A motor's rear cover needs a seal to IP65 against the flat end of its housing, where metal stops hold the two faces 1.0 mm apart. Measured from the motor's axis, the faces are 80 mm square with corner flutes whose floors lie 39.7 mm out, and a round pilot of 67.8 mm stands up in the middle. The cover's hollow reaches 37 mm out at the middle of each side, and 38.5 mm over a width of 20 mm at the top, where a wire channel runs. Four M4 screw heads of 7 mm sit at (22, 35.6) and each quarter turn from there; four 6.4 mm stops with M3 screws sit at (-22, 35.6) and each quarter turn. The joint sees oil mist and about 110 °C, and is opened when the encoder is changed. The yearly need is 30,000.

The joint is flat, so the gasket can be cut from sheet with a steel-rule die; no mould is needed. NBR stands the oil, but 110 °C is near its limit, so ageing is to be tested.

The sheet is 1.2 mm thick. The stops close it to 1.0 mm, a squeeze of 17% that does not depend on how hard the screws are tightened.

The outside follows the body, flutes included, and a 68 mm hole drops over the pilot and centres the gasket. The eight screws get notches of 4.2 mm radius, open to the outside, in place of holes. The screws then lie outside the seal, and no water can follow their threads inward. The notches clear the M4 heads by 0.7 mm and the stops by 1 mm. Between notch and pilot hole the rubber is still about 3.6 mm wide. The weak spot is the cover's wire channel, where only 40 - 38.5 = 1.5 mm of the rubber is squeezed; the water jet of the IP65 test is to be aimed there too.

CAD program (CadQuery, mm):

```python
"""Cover gasket."""

import math
import cadquery as cq

FRAME = 80
HALF = FRAME / 2
FLUTE_EDGE, FLUTE_ROOT, FLUTE_R = 25.6, 26.2, 7.5
SCREW_ALONG, SCREW_OUT = 22, 35.6
BODY_SCREWS = [(SCREW_ALONG, SCREW_OUT), (-SCREW_OUT, SCREW_ALONG), (-SCREW_ALONG, -SCREW_OUT), (SCREW_OUT, -SCREW_ALONG)]
COVER_SCREWS = [(-x, y) for x, y in BODY_SCREWS]
COVER_PILOT_D = 68
RELIEF_R = 4.2
GASKET_T = 1.2


def fluted_outline():
    """The body's section: a square whose corner flutes clear the mounting bolts."""
    quarter = [(HALF, FLUTE_EDGE), (FLUTE_ROOT, FLUTE_ROOT), (FLUTE_EDGE, HALF)]
    points = []
    for _ in range(4):
        points += quarter
        quarter = [(-y, x) for x, y in quarter]
    return cq.Workplane("XY").polyline(points).close()


def screw_reliefs(screws):
    """Room round the screws' heads and stops, open to the side and to the flute."""
    relief = (
        cq.Workplane("XY")
        .rect(2 * RELIEF_R + 8, 2 * RELIEF_R + 8)
        .extrude(GASKET_T)
        .edges("|Z")
        .fillet(RELIEF_R)
    )
    return [relief.translate((x + math.copysign(4, x), y + math.copysign(4, y), 0)) for x, y in screws]


gasket = (
    fluted_outline()
    .extrude(GASKET_T)
    .edges("|Z")
    .filter(lambda e: math.hypot(e.Center().x, e.Center().y) < HALF)
    .fillet(FLUTE_R)
)
for relief in screw_reliefs(BODY_SCREWS + COVER_SCREWS):
    gasket = gasket.cut(relief)

result = gasket.faces(">Z").workplane(origin=(0, 0, 0)).hole(COVER_PILOT_D)
```
